Each cell of a sealed battery needs a relief valve on its filling neck: three million a year, so the fewer pieces the better. It must stay shut below 15 kPa, open before 50 kPa, close again by itself and keep air out.

Heights are from the neck's rim. The neck is plastic, 8.9 mm across at the rim and 9.0 mm at its foot, 5.6 mm down. Two slots in its wall, open at the rim, reach 2 mm down and bring the gas to the outside of the neck. The neck stands in a round sump 14 mm wide. A fixed lid lies 1.2 mm above the rim.

The gas is oxygen and hydrogen with sulphuric acid mist, at -20 to 60 °C. The battery lives three years or more, and nobody services the valve.

One stretched rubber cap can be spring, seal and valve at once. EPDM resists the acid mist. It is compression moulded and parted at the skirt's end, so no flash lies on the sealing bore.

The bore is 8.4 mm, so the neck stretches it by about 6%. With a 1 mm wall and a modulus near 2 MPa, the skirt grips with 2 x 0.065 x 1 / 4.5 = 0.029 MPa, or 29 kPa. That is near the middle of the window, which leaves room for errors in size; the opening pressure still needs a test.

The skirt is 5 mm long. Below the slots it has 2.6 mm of sealing land, after a 0.4 mm lead-in chamfer, and it ends 0.6 mm above the sump's floor.

The crown is 1 mm thick and lies 0.2 mm under the lid. The gas can therefore lift the cap by only that much, and 2.4 mm of land remains.

The part in OpenSCAD (millimetres):

```openscad
// Valve cap. Drawn as moulded, tighter than its neck; the fixed lid keeps it on

$fn = 96;

BREAK = 0.4;
CAP_BORE = 8.4;
CAP_WALL = 1;
CAP_SKIRT = 5;

module cap() {
    bore_r = CAP_BORE / 2;
    outer_r = bore_r + CAP_WALL;
    fillet_r = CAP_WALL / 2;

    rotate_extrude()
        polygon(concat(
            [
                [0, 0],
                [bore_r, 0],
                [bore_r, BREAK - CAP_SKIRT],
                [bore_r + BREAK, -CAP_SKIRT],
                [outer_r, -CAP_SKIRT]
            ],
            [for (a = [0 : 5 : 90]) [
                outer_r - fillet_r + fillet_r * cos(a),
                CAP_WALL - fillet_r + fillet_r * sin(a)
            ]],
            [[0, CAP_WALL]]
        ));
}

cap();
```
